Two of these conductors bring 2.2 A at 230 V up to a foil heater that runs at 550 °C, so 40,000 are needed a year. Taking the foil's underside as datum, each one is welded to a 6 mm round pad inside an 8 mm hole in 1 mm mica, then drops through a ceramic guide that reaches from 1.2 to 33.2 mm below, in a 5.4 x 1.4 mm slot whose middle is 2.6 mm to one side of the pad's. It must take a standard 4.8 x 0.8 mm push-on receptacle below a plastic deck whose underside is 41 mm down, and lead little heat to it.

The receptacle fixes the section at 4.8 x 0.8 mm, so the whole conductor can be one strip, blanked and bent. I choose 304 stainless because it conducts heat badly: 16 W/mK x 3.84 mm² / 52 mm passes about 0.5 W with 450 K between the ends. Copper would pass some 25 times as much and cook the receptacle. At 2.2 A the steel's own heating is about 0.05 W.

The strip is 52 mm long, which leaves 18.8 mm below the guide, with the tab's end 11 mm under the deck. A 6 mm foot, bent square, reaches sideways to the pad. It is 0.8 mm thick, so it hides within the 1 mm mica. The bend has an inside radius of one thickness. Corners at toe and tip are rounded to 0.8 mm, which gives the toe more room in its round hole and helps the receptacle on.

CAD program (CadQuery, mm):

```python
"""Terminal pin, drawn upside down: z = 0 is the foil's underside, and +Z points down in the product."""

import cadquery as cq

PIN_W = 4.8
PIN_T = 0.8
PIN_L = 52
PIN_FOOT = 6

pin = (
    cq.Workplane("XZ")
    .polyline(
        [
            (0, 0),
            (PIN_FOOT, 0),
            (PIN_FOOT, PIN_T),
            (PIN_T, PIN_T),
            (PIN_T, PIN_L),
            (0, PIN_L),
        ]
    )
    .close()
    .extrude(PIN_W / 2, both=True)
    .edges(cq.selectors.NearestToPointSelector((PIN_T, 0, PIN_T)))
    .fillet(PIN_T)
    .edges(cq.selectors.NearestToPointSelector((0, 0, 0)))
    .fillet(2 * PIN_T)
    .edges("(|X and >Z) or (|Z and >X)")
    .fillet(PIN_T)
)

result = pin
```
